Please draw the rear half of a small tilting camera head for a drone. It closes the head and helps to hold the tilt servo. Datum in mm: the tilt axis, with x across, y up and depth backward. The halves meet in the plane of the axis.

The front half's outline there is 22.6 wide near the top, 21.6 near the bottom, and runs from y -13 to 13, with its corners cut off by 3 mm and the ends of the cuts rounded to a 1.4 mm radius. It has pilots for 1.4 mm screws at (±6.2, 6.2), and 1.6 pins, 1.3 long, at (0, 11) and (-8.1, -7.6).

The servo is 14 x 13.6 x 6.2, centred at (1.6, -3.5), half its 6.2 depth in each half. It reacts up to 20 N mm about the axis. Trunnions 6 across enter from both sides on the axis, and the one at +x grips the servo's shaft. The head tilts 90°, face down, under a flat ceiling at y 16.6, with a bracket 17.2 behind the axis. 100,000 a year.

The swing sets the outside. If the back were square, 13 mm high and 10.5 mm deep, its corner would swing at 16.7 mm and touch the ceiling at 16.6 mm. So the back narrows to 9.6 mm above and below the axis, where the corner swings at 14.2 mm and clears by over 2 mm.

It is an ABS moulding with 1.2 mm walls, parted on the tilt axis. Each half then forms half of the 6.25 mm trunnion bores, with no side cores, and the head closes round the servo.

Two ribs cradle the servo from behind, without play over its depth, and a lip on each stands 0.03 mm below it. They end 0.3 mm short of its top, so nothing in the cradle holds it down: the screw bosses are about 0.5 mm above it, and its shaft, held in the trunnion, keeps it from rising that far. The ribs take the 20 N mm as about 1.5 N. End stops keep it from sliding along the axis.

The screws go in from the back, with their heads sunk in wells that leave 1.2 mm of seat. Two holes, 1.72 mm across, fit over the front half's pins and line up the bores before the screws are tightened.

The part in build123d (millimetres):

```python
"""Head back. z = 0 on the tilt axis and z points forward, so the part's depth runs to negative z."""

import math
from build123d import *

WALL = 1.2
DRAFT = math.tan(math.radians(1))
CORNER_R = 0.6
CLEAR_D = 1.6
HEAD_ROOM_D = 3.0
SCREW_SEAT = 1.2
DOWEL_D, DOWEL_H, DOWEL_PLAY = 1.6, 1.3, 0.12  # moulded pins that locate the screwed joints
COVER_BOSS_D = 4.8
HEAD_FRONT = [(0, 11.3, 10.8, 13, -13, 3), (6, 10.6, 9.5, 12.4, -12.6, 2.9), (10.3, 8.9, 7.2, 11, -11.2, 2.7)]  # z, half width above and below, top, bottom, corner
HEAD_BACK = [HEAD_FRONT[0], (-6, 11, 10.5, 12.2, -12.2, 3), (-10.5, 10, 9.6, 9.6, -9.6, 3)]
HEAD_SCREW, HEAD_DOWELS = (6.2, 6.2), [((0, 11), (-1.4, 1.4, 9.6, 14)), ((-8.1, -7.6), (-12, -6, -9, -6.2))]  # each dowel with its pad
TRUNNION_D = 6
TRUNNION_PLAY = 0.25
SERVO = (14, 13.6, 6.2)
SERVO_X = 8.6
SERVO_DROP = 3.5
SIDES = (1, -1)
OUTSIDE = 1


def both(half):
    """A whole outline from its +x half."""
    return [*half, *[(-x, y) for x, y in reversed(half) if x]]


def rect(x0, x1, y0, y1):
    return [(x0, y0), (x1, y0), (x1, y1), (x0, y1)]


def centred(x, y, w, h):
    return rect(x - w / 2, x + w / 2, y - h / 2, y + h / 2)


def inset(points, d):
    """An anticlockwise outline moved inward by d."""
    moved = []
    for a, b, c in zip([points[-1], *points], points, [*points[1:], points[0]]):
        u, v = (Vector(b) - Vector(a)).normalized(), (Vector(c) - Vector(b)).normalized()
        k = d / (1 + u.dot(v))
        moved.append((b[0] - k * (u.Y + v.Y), b[1] + k * (u.X + v.X)))
    return moved


def ring(points, z, r=0):
    wire = Wire.make_polygon([(x, y, z) for x, y in points])
    return Face(wire).fillet_2d(r, Face(wire).vertices()).outer_wire() if r else wire


def tower(points, *levels, r=0):
    """An outline carried through levels (z, inset); r rounds its corners."""
    return Solid.make_loft([ring(inset(points, d), z, r and max(r - d, 0.3)) for z, d in levels], ruled=True)


def rib(points, root, tip, r=0):
    """A drafted rib or pocket with this outline at its tip."""
    return tower(points, (root, -abs(tip - root) * DRAFT / 1.5), (tip, 0), r=r)


def cone(at, z0, z1, d0, d1):
    plane = Plane((at[0], at[1], z0), z_dir=(0, 0, z1 - z0))
    return Solid.make_cylinder(d0 / 2, abs(z1 - z0), plane) if d0 == d1 else Solid.make_cone(d0 / 2, d1 / 2, abs(z1 - z0), plane)


def pin(at, z0, z1, d):
    return cone(at, z0, z1, d, d)


def peg(at, root, tip, d):
    """A drafted boss or bore, d across at its tip."""
    return cone(at, root, tip, d + 1.5 * abs(tip - root) * DRAFT, d)


def dowel(at, face, way, height=DOWEL_H):
    """A locating pin with its lead-in."""
    end = face + way * height
    return [pin(at, face, end - way * 0.3, DOWEL_D), cone(at, end - way * 0.3, end, DOWEL_D, DOWEL_D - 0.5)]


def dowel_hole(at, mouth, way, depth=DOWEL_H + 0.3):
    return pin(at, mouth, mouth + way * depth, DOWEL_D + DOWEL_PLAY)


def cut(*tools):
    add(list(tools), mode=Mode.SUBTRACT)


def creases(part, way):
    """The edges at which a part's faces meet at 20 degrees or more: outside corners if way is OUTSIDE, inside ones if it is -1."""
    sides = {}
    for face in part.faces():
        for edge in face.edges():
            sides.setdefault(edge, []).append(face)
    normals = {edge: [face.normal_at(edge @ 0.5) for face in faces] for edge, faces in sides.items() if len(faces) == 2}
    return ShapeList(edge for edge, (a, b) in normals.items() if way * a.cross(b).dot(edge % 0.5) > math.sin(math.radians(20)))


def eased(room, chosen, r=CORNER_R):
    """A shell's room with the chosen edges rounded, so that its walls meet in a radius."""
    room = room.solid()
    return room.fillet(r, [edge for edge in creases(room, OUTSIDE) if chosen(edge)]) if r else room


def head_outline(row):
    _, upper, lower, top, bottom, c = row
    return both([(lower - c, bottom), (lower, bottom + c), (upper, top - c), (upper - c, top)])


def head_half(rows, d=0):
    way = math.copysign(1, rows[-1][0])
    return Solid.make_loft([ring(inset(head_outline(row), d), row[0] - way * d * (row is rows[-1]), max(1.4 - 0.7 * d, 0.5)) for row in rows])


def trunnion_way():
    return Plane.YZ * pin((0, 0), -20, 20, TRUNNION_D + TRUNNION_PLAY)


def head_shell(rows):
    """Half of the head, with the cradle that holds the servo."""
    way = math.copysign(1, rows[-1][0])
    with BuildPart() as half:
        add(head_half(rows))
        cut(eased(head_half(rows, WALL), lambda edge: way * (edge @ 0.5).Z > abs(rows[-1][0]) - 2 * WALL), trunnion_way())
        for x in (SERVO_X - 2.6, SERVO_X - SERVO[0] + 2.6):
            add(rib(centred(x, -SERVO_DROP - 1, 1.1, 15), rows[-1][0] - way * 0.6, way * 0.6) & head_half(rows, 0.5))
        cut(rib(centred(SERVO_X - SERVO[0] / 2, -SERVO_DROP, SERVO[0] + 1, SERVO[1] + 0.05), 0, way * SERVO[2] / 2))
        for x0, x1 in ((SERVO_X - SERVO[0] - 1.2, SERVO_X - SERVO[0] - 0.08), (SERVO_X + 0.08, SERVO_X + 2)):  # end stops
            add(rib(rect(x0, x1, -13, -6), rows[-1][0] - way * 0.6, way * 0.6) & head_half(rows, 0.5))
        for at, pad in HEAD_DOWELS:
            add(rib(rect(*pad), rows[-1][0] - way * 0.6, 0) & head_half(rows, 0.45))
            if way > 0:
                add(dowel(at, 0, -1))
            else:
                cut(dowel_hole(at, 0, -1))
    return half.part


back = HEAD_BACK[-1][0]
with BuildPart() as head:
    add(head_shell(HEAD_BACK))
    for side in SIDES:
        at = (side * HEAD_SCREW[0], HEAD_SCREW[1])
        add(peg(at, back, 0, COVER_BOSS_D) & head_half(HEAD_BACK, 0.3))
        cut(peg(at, back - 1, -SCREW_SEAT, HEAD_ROOM_D), pin(at, back, 0, CLEAR_D))

result = head.part
```
